The front flap of a lab robot folds down and becomes a loading shelf. This part is its surface: plate carriers are laid on it and pushed onto the deck.

Datum with the flap down: deck top z = 0, deck front edge y = 0, y toward the user. The flap's side plates have inner faces at x = ±928.5, with M4 threads at y = 142 and 272, 24 mm below the shelf's top. Guide strips glued underneath push 80 ribs up through the shelf, each 5 x 40 mm with round ends, at 22.5 mm pitch, centred at y = 252. A scale strip 30 mm wide goes on the front, facing the user.

Carriers are 497 mm long with a 2 mm chamfer under their ends, so the shelf may lie at most 2 mm low under 80 N at mid-length. Wiped with ethanol. 150 a year.

The span is 1,857 mm between the side plates, so a flat sheet would hang like a cloth. I fold a shallow upside-down pan from 2 mm aluminium 5052, with its top 0.3 mm below the deck.

The rear flange is 60 mm deep and does most of the stiffening. The front one is 38 mm, enough for the 30 mm scale between its two bends, and ends in a 20 mm lip folded inward. Without the lip they would together give about 130,000 mm⁴: 80 x 1,857³ / (48 x 70,000 x 130,000) = 1.2 mm, but only if the pan doesn't twist, and an open pan does. With the load midway between the flanges each takes 40 N, and a plain front one with its half of the sheet has only about 27,000 mm⁴: 40 x 1,857³ / (48 x 70,000 x 27,000) = 2.8 mm. With the 0.3 mm step, its edge would lie 3.1 mm low, 1.1 mm too much. The lip raises that to about 57,000 mm⁴: 40 x 1,857³ / (48 x 70,000 x 57,000) = 1.3 mm of sag, 1.6 mm with the step. Even if the slotted band of the sheet carried nothing, 50,000 mm⁴ would be left, for 1.5 mm and 1.8 mm. The lip is no wider because the guide strips, 44 mm wide, go in from below and pass it with 3 mm to spare. The rear edge sinks only 0.8 mm, so the carrier's 2 mm chamfer still climbs onto the deck.

The shelf is 225 mm deep and starts 72 mm before the deck; a 497 mm carrier bridges that. Eighty laser-cut slots, 5.2 x 40.2 mm, leave 0.1 mm round each rib. The 36 mm end flanges take the four screws. Anodising stands up to ethanol.

CAD program (CadQuery, mm):

```python
"""Loading tray. Level with the deck when the flap is down; shut, it closes the work space from below.

Drawn with the flap down: z = 0 is the tray's top, 0.3 mm below the deck's; the deck's front edge is at y = -338, and the user is toward -y.
"""

import cadquery as cq

SEAM = 935
SKIN = 2
GAP = 3
EDGE = SEAM - GAP / 2  # outer faces of the flap's side plates
TRACK = 22.5
TRACKS = 80
RIB_PLAY = 0.2
CHEEK = 5
SHELF_X, SHELF_Y, SHELF_FLANGES = EDGE - CHEEK, (-635, -410), (36, 36, 38, 60)  # the loading tray, as it lies with the flap down
SHELF_LIP = 20  # under the front flange; it stops short of the guide strips, which go in from below
SHELF_RIB_WIDE, SHELF_RIB_LONG = 5, 40
SHELF_RIB_Y = -590
CLEARANCE = {2: 2.4, 2.5: 2.9, 3: 3.4, 4: 4.5, 5: 5.5, 6: 6.6, 8: 9}
SHELF_SCREWS = [(SHELF_Y[1] - a, -24) for a in (70, 200)]


def folded(plane, along, flanges, start, end, thick=SKIN, lip=0):
    """Sheet with a flange bent down at each end, extruded from start to end along the normal; a lip is folded inward under the first."""
    (low, high), (low_flange, high_flange) = along, flanges
    bend = 2 * thick
    sheet = cq.Workplane(plane).workplane(offset=start)
    if lip:
        sheet = (
            sheet.moveTo(low + lip, -low_flange)
            .lineTo(low + bend, -low_flange)
            .tangentArcPoint((low, bend - low_flange), relative=False)
        )
    else:
        sheet = sheet.moveTo(low, -low_flange)
    sheet = (
        sheet.lineTo(low, -bend)
        .tangentArcPoint((low + bend, 0), relative=False)
        .lineTo(high - bend, 0)
        .tangentArcPoint((high, -bend), relative=False)
        .lineTo(high, -high_flange)
        .lineTo(high - thick, -high_flange)
        .lineTo(high - thick, -bend)
        .tangentArcPoint((high - bend, -thick), relative=False)
        .lineTo(low + bend, -thick)
        .tangentArcPoint((low + thick, -bend), relative=False)
    )
    if lip:
        sheet = (
            sheet.lineTo(low + thick, bend - low_flange)
            .tangentArcPoint((low + bend, thick - low_flange), relative=False)
            .lineTo(low + lip, thick - low_flange)
        )
    else:
        sheet = sheet.lineTo(low + thick, -low_flange)
    return sheet.close().extrude(end - start)


def pan(xs, ys, flanges, thick=SKIN, lip=0):
    """Sheet with flanges (at -x, +x, -y, +y) bent down to the radius of its thickness, and a lip under the one at -y."""
    relief = 2 * thick + 1
    across = folded("XZ", xs, flanges[:2], -ys[1] + relief, -ys[0] - relief, thick)
    along = folded("YZ", ys, flanges[2:], xs[0] + relief, xs[1] - relief, thick, lip)
    return across.union(along)


# A row of slots for the ribs, one to a track
slots = (
    cq.Workplane("XY")
    .center(0, SHELF_RIB_Y)
    .rarray(TRACK, 1, TRACKS, 1)
    .slot2D(SHELF_RIB_LONG + RIB_PLAY, SHELF_RIB_WIDE + RIB_PLAY, 90)
    .extrude(-SKIN)
)

# M4 clearance holes through both end flanges
screw_holes = (
    cq.Workplane("YZ")
    .pushPoints(SHELF_SCREWS)
    .circle(CLEARANCE[4] / 2)
    .extrude(SHELF_X + 1, both=True)
)

tray = pan((-SHELF_X, SHELF_X), SHELF_Y, SHELF_FLANGES, lip=SHELF_LIP).cut(slots).cut(screw_holes)

result = tray
```
